A forklift's boom has a sheet cover over its valves and its swivel drive. This part closes one side of it. The datum is the fork swivel's axis, for lengths forward, and the floor with the forks lowered.

- The cover's bent top sheet is 200 mm wide. Its outer face runs level at 993 mm high to -163, slopes to 103 at 745 mm high, then drops to 545 mm. Both bends have an outside radius of 23 mm. The side closes it at its edge.
- The boom's side plate is flush with that edge, with an M6 thread at -649, 540 mm high.
- A thicker cheek on the boom ends at -673.
- The forks reach 540 mm high as they turn, within 500 mm of the axis.
- Left and right should be one part.
- 300 a year.

The side only keeps dirt and hands out, so 3 mm DC01 is enough, and it welds well to a thin top sheet.

It lies against the top sheet's edge and follows its outer face, with the same 23 mm radii at the two bends. The corner can then be welded from outside and dressed smooth. At the back it stops at -670, 3 mm short of the boom's cheek.

Two things pull the lower edge in opposite directions. The turning forks reach 540 mm, so along most of its length the edge lies at 545 mm. The screw sits at 540 mm, below that line. Behind -603, where the forks don't sweep, I let the plate step down to 520 mm as a small tab, which gives the 6.6 mm hole metal all round.

The plate is flat, with no bends and nothing countersunk, so one laser-cut outline serves left and right.

The model, in FreeCAD:

```python
"""Cover side. y runs forward, with the fork swivel's axis at y = 2585; z is the height above the floor."""

import math

import FreeCAD as App
import Part
from FreeCAD import Vector

SKIN = 3
BOOM_TOP = 990
COVER_BACK = 1915
COVER_LINE = [(2422, BOOM_TOP + SKIN), (2688, 745), (2688, 545)]
COVER_SIDE_SCREW = (1936, 540)
CLEAR = {3: 3.4, 4: 4.5, 5: 5.5, 6: 6.6, 8: 9, 10: 11, 12: 13.5, 14: 15.5, 16: 17.5, 20: 22}


def outline(*corners):
    """A closed outline through corners (u, v), or (u, v, radius) where they are round."""
    points = [Vector(0, corner[0], corner[1]) for corner in corners]
    ends = []
    arcs = []
    for i, corner in enumerate(corners):
        point = points[i]
        if len(corner) == 2:
            ends.append((point, point))
            arcs.append(None)
            continue
        radius = corner[2]
        back = (points[i - 1] - point).normalize()
        ahead = (points[(i + 1) % len(points)] - point).normalize()
        half = back.getAngle(ahead) / 2
        length = radius / math.tan(half)
        start = point + back * length
        end = point + ahead * length
        middle = point + (back + ahead).normalize() * (radius / math.sin(half) - radius)
        ends.append((start, end))
        arcs.append(Part.Arc(start, middle, end).toShape())

    edges = []
    for i, arc in enumerate(arcs):
        if arc:
            edges.append(arc)
        edges.append(Part.LineSegment(ends[i][1], ends[(i + 1) % len(ends)][0]).toShape())
    return Part.Face(Part.Wire(edges))


knee, nose, chin = COVER_LINE
side = outline((COVER_BACK, knee[1]), (*knee, 20 + SKIN), (*nose, 20 + SKIN), chin, (1982, chin[1], 10), (1955, 520, 10), (COVER_BACK, 520, 6)).extrude(Vector(SKIN, 0, 0))
screw = Part.makeCylinder(CLEAR[6] / 2, SKIN, Vector(0, *COVER_SIDE_SCREW), Vector(1, 0, 0))

result = side.cut(screw)
Part.show(result)
```
